A stepper motor sets the wavelength in our detector by turning a toothed brass sector. This part is the small gear on the motor's shaft.

The sector is cut to module 0.5, 20° pressure angle and a 240-tooth pitch circle. Its axis is 64.5 mm from the motor's. Measured up the shaft from the motor's face, the sector's rim lies between 18.5 and 21.5 mm.

The shaft is round, ground to between 4.988 and 5.000 mm. It is free from 10 mm up to its end at 24 mm, and its rear end is open, so it can be backed during assembly. The motor gives up to 0.42 N m, which the teeth also feel when the sector runs against a stop. The gear must never slip on the shaft, or the wavelength is lost. Quantity: 2,000 a year, two to a detector.

The centre distance sets the tooth count: 2 × 64.5 / 0.5 − 240 = 18, just above the 17 or so below which hobbing undercuts the teeth.

The gear is a plain ring with no hub, key or set screw, pressed on by a 4.975 mm H6 bore. The fit is 0.005 to 0.025 mm tight. At the loosest it presses with about 60 MPa and holds 60 × 125 mm² × 0.12 × 2.5 mm = 2,250 N mm, against the motor's 420.

At the tightest, the hoop stress at the bore is 205,000 × 0.025 / 4.975 × 0.71 = 730 MPa. Together with the fit's pressure of 300 MPa, which acts across it, that amounts to √(730² + 300² + 730 × 300) = 920 MPa. Mild steel would yield, hence 42CrMo4, bought quenched and tempered to a yield point of at least 900 MPa; soft-annealed bar won't do. At the very tightest only the skin of the bore then gives, a few hundredths of a millimetre deep, and the grip stays. The teeth see 420 / 4.5 = 93 N.

A width of 8 mm gives the fit its grip. With its end level with the shaft's, the gear overlaps the sector's rim by 2.5 mm on both sides, so the pressing depth need not be exact. The blank is turned, then hobbed with the teeth 0.03 mm thin for backlash.

The model, in build123d:

```python
"""Pinion. Its axis is z; z = 0 is its lower end, 16 mm above the motor's face."""

from math import acos, cos, radians, sin, tan
from build123d import *

CUT = Mode.SUBTRACT
SIDES = (-1, 1)
MODULE = 0.5
PINION_TEETH = 18
BACKLASH = 0.03
MOTOR_SHAFT = (5, 24)
PINION_W = 8


def tooth_gap(teeth):
    """The room between two involute teeth, about the x axis."""
    pitch = MODULE * teeth / 2
    base, root, tip = pitch * cos(radians(20)), pitch - 1.25 * MODULE, pitch + 1.3 * MODULE
    involute = lambda r: tan(acos(base / r)) - acos(base / r)
    half = lambda r: radians(90 / teeth) + BACKLASH / 2 / pitch + involute(max(r, base)) - involute(pitch)
    point = lambda r, s: (r * cos(half(r)), s * r * sin(half(r)))
    with BuildSketch(mode=Mode.PRIVATE) as gap:
        with BuildLine():
            for s in SIDES:
                ThreePointArc(point(max(root, base), s), point(pitch, s), point(tip, s))
                if base > root:
                    Line(point(root, s), point(base, s))
            Line(point(root, -1), point(root, 1))
            Line(point(tip, -1), point(tip, 1))
        make_face()
    return gap.sketch


PINION_BORE = MOTOR_SHAFT[0] - 0.025

gap = tooth_gap(PINION_TEETH)
with BuildPart() as part:
    with BuildSketch():
        Circle(MODULE * (PINION_TEETH + 2) / 2)
        Circle(PINION_BORE / 2, mode=CUT)
        with PolarLocations(0, PINION_TEETH, 180 / PINION_TEETH):
            add(gap, mode=CUT)
    extrude(amount=PINION_W)

result = part.part
```
